- The loose pivot of a large inside caliper. Two legs rock on it from opposite sides, and nothing else holds it.
- Datum: the pivot axis, at the legs' mid-plane.
- Each leg is 4.8 mm thick and has a seat of 2.5 mm radius, 4.2 mm high, centred on the axis. Each leg swings 37°.
- The spool must also keep the legs in one plane, with at most 0.15 mm of side play, and must not slide out.
- A spring squeezes the seats together with 180 N. Overtightening the caliper's screw can add 400 N.
- The spring's ends straddle the legs and stay at least 6.5 mm from the axis.
- Greased, in an oily workshop.
- 2,000 a year.

The spool has to carry the squeeze and guide the legs sideways, so it is a waist between two flanges. It is turned, grooved and parted from free-cutting steel bar in one chucking, then blackened.

The waist is 4.95 mm, 0.05 mm under the seats' diameter, so the legs rock freely. The worst bearing pressure is 580 N ÷ (4.2 × 4.8 mm) ≈ 29 MPa, which needs no hardening.

The groove is 4.9 mm wide, which gives the 4.8 mm legs 0.1 mm of play. The flanges are 11.5 mm across and 1.5 mm thick. They overlap the legs well beyond the seats and trap the spool, yet stay at least 0.75 mm inside the spring's ends. The outer rims have 0.3 mm chamfers.

CAD program (OpenSCAD, mm):

```openscad
// Spool.

$fn = 96;

PLAY = 0.05; // running clearance
EDGE = 0.3; // chamfer on turned pieces
LEG_T = 4.8; // ground from 5 plate
FLANGE_D = 11.5;
FLANGE_T = 1.5;
WAIST_D = 5;
SIDE_PLAY = 0.1; // of the legs between the flanges
SPOOL_GAP = LEG_T + SIDE_PLAY;

eps = 0.01;

module groove() {
    difference() {
        cylinder(d = FLANGE_D + 2 * eps, h = SPOOL_GAP, center = true);
        cylinder(d = WAIST_D - PLAY, h = SPOOL_GAP + 2 * eps, center = true);
    }
}

module spool() {
    length = SPOOL_GAP + 2 * FLANGE_T;
    difference() {
        hull() {
            cylinder(d = FLANGE_D, h = length - 2 * EDGE, center = true);
            cylinder(d = FLANGE_D - 2 * EDGE, h = length, center = true);
        }
        groove();
    }
}

spool();
```
